Forty of these a year form the long sides of a 60 kg field robot's chassis, two to each. Measured from the ground midway between the axles (y forward, z up), it meets: suspension pivots at y ±62, z 141, with 52 mm flanges, 11.8 mm spigots and four M5 x 12 screws on 40 mm circles through 6 mm; shock posts, M6, at y ±240, z 265, 250 or 235; a floor from z 205 to 213, M4 at y −260, −110, 110, 320, z 209; battery walls down to z 113, M4 at y ±186, z 127, 159, 191; bulkheads, M4, at y −281.5, z 238 and 333, and y 351.5, z 228 and 273; crossbars, M5, at y −214, 25, 70, 170, z 348.5; a rack arm, M8, at y ±18, z 184; 12 mm motor grommets at y ±200, z 262. The body skin above lies at z 358.5 and falls 20° ahead of y 205. A hard knock puts 50 N m into one pivot.

The pivots decide the shape. They sit well below the floor, so the plate drops to z 113 between y ±194.5, which also covers the battery walls. Elsewhere it ends at z 200.5, just under the floor. Its top edge follows the skin at 3.5 mm, room for a foam strip.

The 50 N m reach the plate through four M5 screws 28 mm apart, about 880 N on each of the pair that pulls. In 6 mm of 6061-T6 they get 6 mm of thread, enough without nuts. Each pivot's spigot has a 12 mm hole. All other screws pass through clearance holes, and the shock post has three of them, for three ride heights.

Every hole goes right through and nothing is countersunk, so the same plate serves left and right. It is cut by laser, then drilled and tapped in a jig, and painted black.

The model, in CadQuery:

```python
"""Side plate. Drawn flat: x is the rover's y, y its height."""

from math import cos, radians, sin, tan
import cadquery as cq

PIVOT_Y = 62
PIVOT_Z = 141
SHOCK_TOP_Y, SHOCK_TOP_Z, SHOCK_STEP = 240, 265, 15
SIDE_T = 6
WALL_T = 8
SIDE_LAP = 4.5
BELLY_Z = 113
FLOOR_Z = 205
BATTERY_Y = 190
FLOOR_TOP = FLOOR_Z + WALL_T
CHASSIS_REAR = -290
CHASSIS_FRONT = 360
SHELL_TOP = 361
SHELL_WALL = 2.5
NOSE_Y, NOSE_SLOPE = 205, 20
CHASSIS_TOP = SHELL_TOP - SHELL_WALL
SIDE_TOP = CHASSIS_TOP - 3.5
SIDE_KNEE = NOSE_Y - 1
BAR, BAR_YS = 20, (-214, 25, 70, 170)  # crossbars
OUTRIGGER_Z = 174
OUTRIGGER_T = 20
MOTOR_PORT_Y, MOTOR_PORT_Z = 200, 262
CLEAR = {2: 2.2, 2.5: 2.9, 3: 3.4, 4: 4.5, 5: 5.5, 6: 6.6, 8: 9}
BOTH = (-1, 1)


def polar(radius, angle):
    return radius * cos(radians(angle)), radius * sin(radians(angle))


def circle_of(pcd, count, first=0):
    return [polar(pcd / 2, first + 360 * k / count) for k in range(count)]


PIVOT_SPOTS = circle_of(40, 4, 45)
FLOOR_SCREW_YS, WALL_SCREW_ZS = (-260, -110, 110, 320), (14, 46, 78)
REAR_WALL_ZS, FRONT_WALL_ZS = (25, 120), (15, 60)
WALLS = [(s * (BATTERY_Y - WALL_T / 2), BELLY_Z, WALL_SCREW_ZS) for s in BOTH] + [
    (CHASSIS_REAR + WALL_T / 2 + SIDE_LAP, FLOOR_TOP, REAR_WALL_ZS),
    (CHASSIS_FRONT - WALL_T / 2 - SIDE_LAP, FLOOR_TOP, FRONT_WALL_ZS),
]
SIDE_M4 = [(y, FLOOR_Z + WALL_T / 2) for y in FLOOR_SCREW_YS] + [(y, z + up) for y, z, ups in WALLS for up in ups]
SIDE_M5 = [(y, CHASSIS_TOP - BAR / 2) for y in BAR_YS]
SIDE_M8 = [(s * 18, OUTRIGGER_Z + OUTRIGGER_T / 2) for s in BOTH]
SIDE_THREADS = [(s * PIVOT_Y + u, PIVOT_Z + v) for s in BOTH for u, v in PIVOT_SPOTS]
SPARE_POST_SPOTS = [(s * SHOCK_TOP_Y, SHOCK_TOP_Z - k * SHOCK_STEP) for s in BOTH for k in (1, 2)]

box, low = BATTERY_Y + SIDE_LAP, FLOOR_Z - SIDE_LAP

# A closed outline. The third number rounds that corner.
outline = [
    (CHASSIS_REAR, low, 2),
    (-box, low, 10),
    (-box, BELLY_Z, 2),
    (box, BELLY_Z, 2),
    (box, low, 10),
    (CHASSIS_FRONT, low, 2),
    (CHASSIS_FRONT, SIDE_TOP - (CHASSIS_FRONT - SIDE_KNEE) * tan(radians(NOSE_SLOPE)), 6),
    (SIDE_KNEE, SIDE_TOP, 54),
    (CHASSIS_REAR, SIDE_TOP, 2),
]

plate = cq.Workplane("XY").polyline([(x, y) for x, y, _ in outline]).close().extrude(SIDE_T)
for x, y, radius in outline:
    plate = plate.edges(cq.selectors.NearestToPointSelector((x, y, SIDE_T / 2))).fillet(radius)

result = (
    plate.faces(">Z")
    .workplane(origin=(0, 0, 0))
    .pushPoints(SIDE_M4)
    .hole(CLEAR[4])
    .pushPoints(SIDE_M8)
    .hole(CLEAR[8])
    .pushPoints([(s * SHOCK_TOP_Y, SHOCK_TOP_Z) for s in BOTH] + SPARE_POST_SPOTS)
    .hole(CLEAR[6])
    .pushPoints([(s * PIVOT_Y, PIVOT_Z) for s in BOTH] + [(s * MOTOR_PORT_Y, MOTOR_PORT_Z) for s in BOTH])
    .hole(12)
    .pushPoints(SIDE_THREADS)
    .hole(5)
    .pushPoints(SIDE_M5)
    .hole(CLEAR[5])
)
```
